- The plate that carries six swinging buckets round a centrifuge's axis at 4,000 rpm. Datum: axis and top face.
- Hub: 17.98 mm boss, 40 mm shoulder below; three M4 countersunk screws at 16 mm radius, midway between places.
- Pivot axes: 51.5 mm radius, 2 mm down, 60 degrees apart, square to the radius.
- Each bucket's ring is 26 mm wide radially and 24.5 along the pivots. When level, a 17 mm tube cap reaches 28.5 mm inward from the pivot.
- Sideways from each place's centreline: pivot shoulders, 5.4 mm thick, to 14.9; steel bearing tongues centred on 16.25, 2.5 thick and 6.6 long radially, ends rounded to 1.35 radius; pivot tips, 3.94 thick, to 18.3. All drop in from above.
- Screw heads that keep the tongues lie 5.75 mm below the top face.
- Each tongue pushes outward with up to 625 N; beside an empty bucket, 240 N.
- 400 a year.

Six bays have to leave enough spoke between them. I use 7075-T6 plate, 5.5 mm thick, which stays 0.25 mm clear of the keeper heads.

Bays are 28 mm wide and end 19.5 mm from the axis. Corners of 8 mm radius clear the level tube cap by 1.2 mm; a half-round end would leave 0.5. Beside each neck the bay's edge runs parallel to the spoke, so the neck is an even 5.5 mm. With one neighbour at its rated load and the other empty it sees about 100 MPa in tension and bending, against 430 MPa yield.

Each tongue gets a slot 6.7 x 2.7 mm, with 5.2 mm of plate between it and the rim. A 5.8 mm gate from the bay admits the pivot's shoulder and drains the slot, yet is too narrow for the tongue. Round-bottomed niches, 4.9 mm deep, take the pivot tips.

All six places are milled in one set-up, which keeps their spacing true. The disc is 125 mm across.

CAD program (CadQuery, mm):

```python
"""Rotor yoke. Origin: the middle of the top face."""

from math import radians, tan
import cadquery as cq

PLACES = 6
PITCH = 360 / PLACES
PIVOT_R = 51.5
EDGE = 0.3  # broken edges
YOKE_D, YOKE_T = 125, 5.5
BAY_W, BAY_R = 28, 33.5  # a bucket's bay: width, and the centre of the rounds where its flanks turn in
BAY_CORNER = 8
GATE_W = 5.8  # from the bay to each bar, open right through
NICHE_D, NICHE_Y, NICHE_DEPTH = 5, 16.5, 4.9  # round-bottomed room for a pin's tip
SCREWS, SCREW_R, SCREW_START = 3, 16, 30  # the hub's screws: count, radius, and the first one's angle
SCREW_HOLE = 4.5
SCREW_SINK = 9.4
BOSS_D = 18
BAR_T = 2.5
BAR_BACK = 1
BAR_Y = BAY_W / 2 + BAR_BACK + BAR_T / 2
TONGUE_L, TONGUE_PLAY, SLOT_W = 6.6, 0.1, 2.7  # the tongue's ends are milled to the radius of the slot's


def bay_cutter():
    """A bay along X. Beside each spoke's neck its edge runs parallel to the spoke."""
    flank = BAY_W / 2
    end, knee = (BAY_R - flank, flank * tan(radians(PITCH / 2))), (BAY_R - flank * tan(radians(PITCH / 4)), flank)
    side = [end, knee, (YOKE_D, flank)]
    return (
        cq.Workplane()
        .polyline(side + [(x, -y) for x, y in reversed(side)])
        .close()
        .extrude(-YOKE_T)
        .edges("|Z")
        .edges(">>X[1]")
        .fillet(flank)
        .edges("|Z and <X")
        .fillet(BAY_CORNER)
    )


bay = bay_cutter().val()
bays = cq.Workplane().polarArray(0, 0, 360, PLACES).eachpoint(lambda loc: bay.moved(loc))
yoke = (
    cq.Workplane()
    .circle(YOKE_D / 2)
    .circle(BOSS_D / 2)
    .extrude(-YOKE_T)
    .cut(bays)
    .faces("|Z")
    .edges()
    .chamfer(EDGE)
)

gate = cq.Workplane().rect(GATE_W, 2 * BAR_Y).extrude(-YOKE_T)
slots = (
    cq.Workplane()
    .pushPoints([(0, BAR_Y), (0, -BAR_Y)])
    .slot2D(TONGUE_L + TONGUE_PLAY, SLOT_W)
    .extrude(-YOKE_T)
)
niche_points = [(0, NICHE_Y), (0, -NICHE_Y)]
niche_plane = cq.Workplane(origin=(0, 0, NICHE_D / 2 - NICHE_DEPTH))
niches = (
    niche_plane.pushPoints(niche_points)
    .circle(NICHE_D / 2)
    .extrude(YOKE_T)
    .union(niche_plane.pushPoints(niche_points).sphere(NICHE_D / 2))
)
for cutter in (gate, slots, niches):
    shape = cq.Compound.makeCompound(cutter.vals())
    yoke = yoke.cut(
        cq.Workplane().polarArray(PIVOT_R, 0, 360, PLACES).eachpoint(lambda loc: shape.moved(loc))
    )

result = (
    cq.Workplane(obj=yoke.val())
    .polarArray(SCREW_R, SCREW_START, 360, SCREWS)
    .cskHole(SCREW_HOLE, SCREW_SINK, 90)
)
```
